In the gripper, one worm drives both fingers, and its motor sits in front of the palm. We need the piece that joins motor to palm and also keeps the worm's front bearing in.

Datum: the worm's axis at the palm's flat front face. The palm has M3 threads 18 mm to either side. The bearing's outer ring ends at the face in a shim, 15 mm inside and 18.9 mm outside; the worm pushes on it with up to 1,420 N. The motor's gearhead is 26 mm across, with an 8 mm pilot and M3 threads 9 mm to either side of the axis. It is 35 mm long, and the motor behind it is 32 mm across. The cover round it leaves 21.5 mm to each side and 18 mm above the axis. The motor must come off with the cover removed and the palm left whole. It is one piece a year.

The thrust decides this piece. The shim pushes in the middle and the two palm screws hold 18 mm out, so it bends like a short beam.

I make it a flat plate of aluminium 6061, 4 mm thick, 42 mm wide and 29.5 mm high. Half the thrust, 710 N, acts at about 12.6 mm of lever, which is 8.9 Nm. At the weakest section, through the 8.2 mm pilot hole, that gives about 158 MPa. The alloy yields at about 275 MPa. Each palm screw carries 710 N.

A laser cuts the outline and the pilot hole and marks the centres of the screw holes, which are then drilled. The motor's two screws are countersunk from the palm's side, because their heads lie under the shim and must be flush. The palm's screws go in from the motor's side, just outside the gearhead, so motor and plate come off together. Their heads reach 0.75 mm under the wider motor, so they slip in sideways ahead of it; a straight 2.5 mm key passes the motor by about 0.5 mm.

CAD program (OpenSCAD, mm):

```openscad
// Finger motor plate. Takes the worm's thrust to a screw on each side of the motor.
// The motor lies against z = 0 and the palm's front face against z = 4; the worm's axis is z, and x points up.

$fn = 96;
eps = 0.01;

CLEARANCE = 3.4;  // M3
SUNK_HEAD = 2.24;  // ISO 10642, times the thread
PALM_HALF = 17.5;
PALM_FRONT_SCREWS = [[0, -18], [0, 18]];
motor_shaft = 8;
motor_screws = [[0, 9], [0, -9]];

FINGER_PLATE_T = 4;
thickness = FINGER_PLATE_T;
x = [-12, PALM_HALF];
y = [-21, 21];
thread = 3;

// A box between pairs of coordinates, its upright edges rounded.
module block(x, y, z, radius) {
    translate([x[0], y[0], z[0]])
        linear_extrude(z[1] - z[0])
            offset(r = radius)
                translate([radius, radius])
                    square([x[1] - x[0] - 2 * radius, y[1] - y[0] - 2 * radius]);
}

module through_hole(d) {
    translate([0, 0, -eps])
        cylinder(d = d, h = thickness + 2 * eps);
}

module sunk_hole(size, d) {
    sink = (SUNK_HEAD * size - d) / 2;
    through_hole(d);
    translate([0, 0, thickness - sink])
        cylinder(r1 = d / 2, r2 = d / 2 + sink + eps, h = sink + eps);
}

difference() {
    block(x, y, [0, thickness], radius = 3);
    through_hole(motor_shaft + 0.2);
    for (p = motor_screws)
        translate(p) sunk_hole(thread, CLEARANCE);
    for (p = PALM_FRONT_SCREWS)
        translate(p) through_hole(CLEARANCE);
}
```
